We need the upper body of a pool robot. Datum: x from the centre plane, y rearward, z up from the floor, in mm.

It meets the lower body on a line rising 14° from y −38, z 127 to y 300; 326 wide, front bowed R1000, corners R55 front, R87 rear. Its top slopes 15° through y −14, z 219. There sit a 257 wide lid and a lift-out basket: 232 wide, y 19 to 175, corners R32 and R12, with a 3.5 wide, 2.5 thick flange. The pins of its bail and its cover have 5.2 mm heads that reach out to x ±118.1, at y 105.7, z 243.8 and y 159.4, z 259.8. Two 6 mm latch hooks at x ±17 catch under the top at y 6.

Cowl and handle stand on a deck at z 248, with 4.2 screws at (±96, 208) and (±98, 242). Lifting presses the handle's front edge down with 190 N.

Lower-body posts end at (±106, 14, 200) and (±58, 276, 244.5). A 72 mm duct passes at (0, 225), 14 mm plugs at (±62, 208). Foam floats to be held in place lie in the nose, up to z 200, and against the deck's underside at x ±87 to ±120, y 184 to 251.

Sun, chlorine; 20,000 a year.

Sun and chlorinated water point to ASA, and 20,000 a year to injection moulding. The sides lean inward from the joint line up, so the piece leaves a straight-pull tool. Walls are 3.5.

The sloping top is 4 thick, because a rebate 1.5 deep takes the lid's foot and the basket's flange and still leaves 2.5 for the latch hooks to catch under. The mouth clears the basket by 0.8 all round. Its lower edge flares by another 1.2, so that the basket does not snag on its way out. The hook slots are 7.2 wide, which gives each hook 0.6 a side.

Cowl and handle screw into four bosses under the deck, with pilot holes 14 deep. At the front, two wells reach down to the posts at z 200; their 9 mm bores pass screw head and driver. The rear posts' screws only pass through the deck, so the lifting pull goes straight to the lower body. How the deck takes the 190 N at the handle's front edge is to be tested.

The part in CadQuery (millimetres):

```python
"""Shell."""

import math
import cadquery as cq

WALL = 3.5
DRAFT, FINE = 1, 0.6  # walls, holes
CORNER_R = 1.8  # where walls meet inside a moulding
SIDES = (1, -1)  # left, right
CREASE = (163, -38, 300, 55, 87, 1000, 127, 14)
RIM = (136, -14, 269, 46, 75, 1500, 219, 15)
RIM_PLANE = cq.Plane.XY((0, RIM[1], RIM[6])).rotated((RIM[7], 0, 0))
RIM_WALL, REBATE, REBATE_GAP = 4, 1.5, (1, 2)  # the gap beside the lid, and in front of it
RIM_MARKS, RIM_MARK = [(17, 4.2), (80, 6.2)], (5, 1.4, 0.6)  # four shallow slots in the rim's front
SHOULDER_Y, SHOULDER_R, SHOULDER_FALL = 174, 40, 35
DECK_Z, DECK_Y, DECK_HALF = 248, 185, 118
FRONT_TOWER, FRONT_TOWER_Z = (106, 14), 200
REAR_TOWER = (58, 276)
CATCH_X, CATCH_W, CATCH_Y = 17, 6, (-3.6, 6.2)  # the latch's two hooks and their slots
MOUTH_GAP, MOUTH_LEAD = 0.8, 1.2  # round the basket
BOSS_D = 8.5
PILOT = {4.2: 3.35, 3.5: 2.8, 2.9: 2.3}  # for thread-forming screws
CLEAR = {4.2: 4.6, 3.5: 3.9, 2.9: 3.2, 3: 3.2}
PUMP_Y = 225
IMPELLER_R = 32.5
DUCT_R = IMPELLER_R + 1
DUCT_WALL = 2.5
LID_FOOT = (128.5, 10.5, 204, 45, 20, 1500, -REBATE, 0)
COWL_SCREW, PANEL_AT = (96, 208), (62, 208)  # the button on the left, the charging socket on the right
HANDLE_SCREW = (98, 242)
BASKET = (116, 19, 175, 32, 12)  # half width, front y, rear y, front and rear radius at its mouth
BAIL_PIVOT = (122, -7)
BAIL_PIN_X, BAIL_PIN_HEAD = BASKET[0] + 0.3, (5.2, 1.8)  # ISO 8746; it bottoms in the bail with its head 0.5 off the basket
TOP_PIVOT = (178, -5.5)


def polar(r, angle):
    return r * math.cos(math.radians(angle)), r * math.sin(math.radians(angle))


def lean(height, angle=DRAFT):
    return abs(height) * math.tan(math.radians(angle))


def both(x, y):
    return [(s * x, y) for s in SIDES]


def plan(base, half, front, rear, r_front, r_rear, bow=0):
    """A rounded outline on the workplane base, symmetric about x = 0; its front may be bowed with the radius bow."""
    turn = math.degrees(math.asin((half - r_front) / (bow - r_front))) if bow else 0
    fore = cq.Vector(half - r_front, front + (bow - polar(bow - r_front, turn)[0] if bow else r_front))
    aft = cq.Vector(half - r_rear, rear - r_rear)
    right = [fore + cq.Vector(*polar(r_front, a)) for a in (turn - 90, -45, 0)]
    right += [aft + cq.Vector(*polar(r_rear, a)) for a in (0, 45, 90)]
    p = [(v.x, v.y) for v in right] + [(-v.x, v.y) for v in reversed(right)]
    nose = base.moveTo(*p[11])
    nose = nose.threePointArc((0, front), p[0]) if bow else nose.lineTo(*p[0])
    return (
        nose.threePointArc(p[1], p[2])
        .lineTo(*p[3])
        .threePointArc(p[4], p[5])
        .lineTo(*p[6])
        .threePointArc(p[7], p[8])
        .lineTo(*p[9])
        .threePointArc(p[10], p[11])
        .close()
    )


def height_on(row, y):
    return row[6] + (y - row[1]) * math.tan(math.radians(row[7]))


def section(row, inset=0):
    """One of the body's outlines on its sloping plane."""
    half, front, rear, r_front, r_rear, bow, z, slope = row
    length = (rear - front) / math.cos(math.radians(slope))
    base = cq.Workplane(cq.Plane.XY((0, front, z)).rotated((slope, 0, 0)))
    return plan(base, half - inset, inset, length - inset, r_front - inset, r_rear - inset, bow).val()


def between(a, b, share):
    return tuple(u + (v - u) * share for u, v in zip(a, b))


def peg(x, y, d, root, tip, draft=DRAFT):
    """A boss or a cored hole along z: d across at its tip, wider toward its root."""
    cone = cq.Solid.makeCone(
        d / 2 + lean(tip - root, draft), d / 2, abs(tip - root), cq.Vector(x, y, root), cq.Vector(0, 0, tip - root)
    )
    return cq.Workplane(obj=cone)


def pilot(x, y, screw, mouth, floor):
    return peg(x, y, PILOT[screw] - 2 * lean(floor - mouth, FINE), mouth, floor, FINE)


def clearance(x, y, screw, root, tip):
    return peg(x, y, CLEAR[screw], root, tip, FINE)


def block(half, front, rear, r, root, tip, x=0, draft=DRAFT):
    """A rib, pad or pocket along z: these sizes at its tip, larger toward its root."""
    def ring(z, g):
        if r:
            return plan(cq.Workplane(origin=(x, 0, z)), half + g, front - g, rear + g, r + g, r + g).val()
        return cq.Workplane(origin=(x, (front + rear) / 2, z)).rect(2 * (half + g), rear - front + 2 * g).val()
    return cq.Workplane(obj=cq.Solid.makeLoft([ring(root, lean(tip - root, draft)), ring(tip, 0)], True))


def top_profile(rim_wall=0, deck_wall=0):
    """The room under the shell's top: the rim's slope, the round shoulder, the deck."""
    drop = rim_wall / math.cos(math.radians(RIM[7]))
    crest = cq.Vector(SHOULDER_Y, height_on(RIM, SHOULDER_Y) - drop)
    centre = crest + cq.Vector(*polar(SHOULDER_R, RIM[7] - 90))
    top = centre + cq.Vector(*polar(SHOULDER_R, 90 + (RIM[7] - SHOULDER_FALL) / 2))
    fall, deck = centre + cq.Vector(*polar(SHOULDER_R, 90 - SHOULDER_FALL)), DECK_Z - deck_wall
    foot = (fall.x + (fall.y - deck) / math.tan(math.radians(SHOULDER_FALL)), deck)
    return (
        cq.Workplane("YZ")
        .moveTo(crest.x, crest.y)
        .threePointArc((top.x, top.y), (fall.x, fall.y))
        .lineTo(*foot)
        .lineTo(350, deck)
        .lineTo(350, 0)
        .lineTo(-60, 0)
        .lineTo(-60, height_on(RIM, -60) - drop)
        .close()
        .extrude(200, both=True)
        .edges(cq.selectors.NearestToPointSelector((0, *foot)))
        .fillet(20 + deck_wall)
    )


def shell_form(wall=0):
    """The shell's outside, or with a wall the room in it."""
    inset = wall * 1.05
    body = cq.Solid.makeLoft([section(CREASE, inset), section(between(CREASE, RIM, 1.05), inset)], True)
    form = cq.Workplane(obj=body).intersect(top_profile(RIM_WALL if wall else 0, wall))
    form = (
        form.edges()
        .filter(lambda e: e.geomType() != "LINE")
        .filter(lambda e: min(v.Z - height_on(CREASE, v.Y) for v in e.Vertices()) > 10)
        .fillet(CORNER_R if wall else 2.5)
    )
    recess = block(DECK_HALF + wall, DECK_Y - wall, 350, 4 + wall, 305, DECK_Z - wall)
    return form.cut(recess.faces("<Z").edges().fillet(CORNER_R + wall))


def basket_plan(grow, z=0):
    half, front, rear, r_front, r_rear = BASKET
    return plan(cq.Workplane(origin=(0, 0, z)), half + grow, front - grow, rear + grow, r_front + grow, r_rear + grow)


def below_rim(w):
    """All that lies below the height w above the rim."""
    return cq.Workplane(RIM_PLANE).workplane(offset=w).rect(800, 800).extrude(-300)


def mouth_ring(grow, w):
    """The basket's outline where it passes the height w above the rim."""
    return basket_plan(grow, 190).extrude(90).intersect(below_rim(w)).faces(">Z").val().outerWire()


def rim_point(u, w):
    return RIM_PLANE.toWorldCoords((0, u, w)).toTuple()


under_deck = DECK_Z - WALL
shell = shell_form().cut(shell_form(WALL))

# rebate for the lid, mouth for the basket, slots for the latch
side, front = REBATE_GAP
rebate = plan(
    cq.Workplane(RIM_PLANE).workplane(offset=-REBATE),
    LID_FOOT[0] + side, LID_FOOT[1] - front, 240, LID_FOOT[3] + side, 2, LID_FOOT[5],
).extrude(5)
shell = shell.cut(rebate).cut(basket_plan(MOUTH_GAP, 200).extrude(80))
lead = cq.Solid.makeLoft([mouth_ring(MOUTH_GAP + MOUTH_LEAD - up, up - RIM_WALL) for up in (-1, MOUTH_LEAD + 0.3)], True)
shell = shell.cut(cq.Workplane(obj=lead))  # leads the basket out
for _, y, z in (rim_point(*BAIL_PIVOT), rim_point(*TOP_PIVOT)):  # ways for the heads of the basket's pins
    for s in SIDES:
        shell = shell.cut(block(MOUTH_GAP + BAIL_PIN_HEAD[1], y - 4.5, y + 4.5, 0, z + 13, z - 2, s * BAIL_PIN_X))
for s in SIDES:
    shell = shell.cut(block(CATCH_W / 2 + 0.6, *CATCH_Y, 0, RIM[6] + 15, RIM[6] - 9, s * CATCH_X, 0))
width, length, depth = RIM_MARK
for x, u in RIM_MARKS:
    _, y, z = rim_point(u, 0)
    for s in SIDES:
        shell = shell.cut(block(width / 2, y - length / 2, y + length / 2, 0, z + 1, z - depth, s * x))
gate = height_on(CREASE, CREASE[2])  # a flat land for the gate
shell = shell.union(
    cq.Workplane("YZ")
    .polyline([
        (CREASE[2] - 2, height_on(CREASE, CREASE[2] - 2)),
        (CREASE[2], gate),
        (CREASE[2] - 0.05, gate + 2.6),
        (CREASE[2] - 2, gate + 2.8),
    ])
    .close()
    .extrude(5, both=True)
)

# screw wells that stand on the chassis' front towers; their ribs hold the nose float down
ledge = height_on(RIM, FRONT_TOWER[1])
under_rim = below_rim(-RIM_WALL + 1)
rib_room = shell_form(WALL / 2).intersect(under_rim)
for x, y in both(*FRONT_TOWER):
    shell = shell.union(peg(x, y, 13, ledge + 5, FRONT_TOWER_Z).intersect(under_rim))
    shell = shell.union(block(0.7, y - 18, y, 0, ledge + 5, FRONT_TOWER_Z, x, FINE).intersect(rib_room))
    shell = shell.cut(peg(x, y, 9, ledge + 5, FRONT_TOWER_Z + WALL))
    shell = shell.cut(clearance(x, y, 4.2, FRONT_TOWER_Z + WALL, FRONT_TOWER_Z))

# deck: bosses for cowl and handle, which also hold the floats; outlet; ways for the plugs of button and socket
for x, y in both(*COWL_SCREW) + both(*HANDLE_SCREW):
    shell = shell.union(peg(x, y, BOSS_D, under_deck + 1, DECK_Z - 16))
    shell = shell.cut(pilot(x, y, 4.2, DECK_Z, DECK_Z - 14))
for r, places in (
    (DUCT_R + DUCT_WALL + 0.7, [(0, PUMP_Y)]),
    (9, both(*PANEL_AT)),
    (CLEAR[4.2] / 2, both(*REAR_TOWER)),
):
    for x, y in places:
        shell = shell.cut(peg(x, y, 2 * (r - lean(WALL)), DECK_Z, under_deck))

result = shell
```
